Please design the head of a lifting column. All that the lift carries hangs from it or stands on it: about 40 kg, with up to 220 N m of forward tilt from an arm in front. Origin on the column's axis, x forward, z = 0 on the underside.

- Inner tube, below: 120 x 80, M6 threads at (±50, ±30).
- Upper drive, hanging below: four pillars with M5 threads at x = 2.5 and 49.5, y = ±17.5; 720 N, 2100 at peak.
- Truss sides, 10 mm thick: inner faces at y = ±105, with holes for M6 at x = -48, 27 and 102, z = 7.5.
- Mast foot, on top: a flat plate, 110 square, centred at x = 7, with holes for M6 at x = -37 and 51, y = ±47.
- One 6 mm and two 3 mm cables from inside the tube must leave to the rear.

Dry rooms; hands reach the edges. One a year.

The truss sides screw into this part's edges, and that sets its thickness. At 15 mm, an M6 thread has 4.5 mm of metal above and below it. It is a plate of 6061-T6, 188 x 210, laser-cut, then milled, drilled and tapped, tumbled and powder coated.

The edge threads are 17 mm deep, so an M6 x 25 through a 10 mm side engages 15.

Tube and drive are screwed from above with countersunk heads, because the mast's foot lies over most of them and needs a flat face. The tilt loads the far pair of tube screws with about 220 / 0.11 / 2 = 1000 N each. The mast's own four threads go right through.

The cables cannot pass between tube and plate, which are clamped together. A groove in the underside, 10 wide and 8 deep, runs from the rear edge to x = 36. It takes all three and leaves 7 mm of plate above it.

CAD program (CadQuery, mm):

```python
"""Lift top. Drawn where it stands in the robot: the column's axis is at x = 138, y = 0, and the underside at z = 1000."""

import cadquery as cq

PITCH = {2: 0.4, 2.5: 0.45, 3: 0.5, 4: 0.7, 5: 0.8, 6: 1, 8: 1.25, 10: 1.5}  # ISO 261 coarse
CLEAR = {2: 2.4, 2.5: 2.9, 3: 3.4, 4: 4.5, 5: 5.5, 6: 6.6, 8: 9}  # ISO 273 medium
SINK = 2.24  # ISO 10642 head across, in diameters


def corners(x, y):
    return [(a * x, b * y) for a in (1, -1) for b in (1, -1)]


def tapped(size, depth):
    """The cutter for a blind tapped hole, from the origin along +y."""
    core, deep = size - PITCH[size], depth + 3 * PITCH[size]
    return (
        cq.Workplane("XY")
        .polyline([(0, 0), (size / 2, 0), (size / 2, depth), (core / 2, depth), (core / 2, deep), (0, deep + 0.3 * core)])
        .close()
        .revolve(360, (0, 0), (0, 1))
    )


LIFT_X, LIFT_TOP, LIFT_TOP_T, LIFT_GROOVE = 138, 1000, 15, 8
TUBE_WALL = 4
PORT = 6
FINGER_GAP = 25  # ISO 13854: left between the column and all that comes down on it or passes it
OUTER_Y = 80
INNER_X, INNER_Y = 60, 40
TUBE_LUG_W = 12
DRIVE_X, DRIVE_PILLAR = 26, (23.5, 17.5)
PORT_INSET = TUBE_WALL + TUBE_LUG_W / 2

TRUSS_HALF, TRUSS_BACK, TRUSS_FRONT = OUTER_Y + FINGER_GAP, 72, 258
CARRIAGE_TOP = LIFT_TOP + LIFT_TOP_T
TOP_SCREWS = (90, 165, 240)
MAST_X, MAST_BOLTS = 145, corners(44, 47)


def top_plane(x):
    return cq.Workplane("XY", origin=(x, 0, CARRIAGE_TOP))


plate = cq.Workplane("XY", origin=(TRUSS_BACK - 2, -TRUSS_HALF, LIFT_TOP)).box(
    TRUSS_FRONT - TRUSS_BACK + 2, 2 * TRUSS_HALF, LIFT_TOP_T, centered=False
)
plate = (
    plate.copyWorkplane(top_plane(LIFT_X))
    .pushPoints(corners(INNER_X - PORT_INSET, INNER_Y - PORT_INSET))
    .cskHole(CLEAR[PORT], SINK * PORT, 90)
)
plate = (
    plate.copyWorkplane(top_plane(LIFT_X + DRIVE_X))
    .pushPoints(corners(*DRIVE_PILLAR))
    .cskHole(CLEAR[5], SINK * 5, 90)
)

# for the three cables
groove = (
    cq.Workplane("XY", origin=(0, -5, LIFT_TOP))
    .box(LIFT_X + DRIVE_X + 10, 10, LIFT_GROOVE, centered=False)
    .edges("|Z and >X")
    .fillet(4.5)
)
plate = plate.cut(groove)

plate = plate.copyWorkplane(top_plane(MAST_X)).pushPoints(MAST_BOLTS).hole(6)

for x in TOP_SCREWS:
    screw = tapped(6, 17).translate((x, -TRUSS_HALF, LIFT_TOP + LIFT_TOP_T / 2))
    plate = plate.cut(screw).cut(screw.mirror("XZ"))

result = plate
```
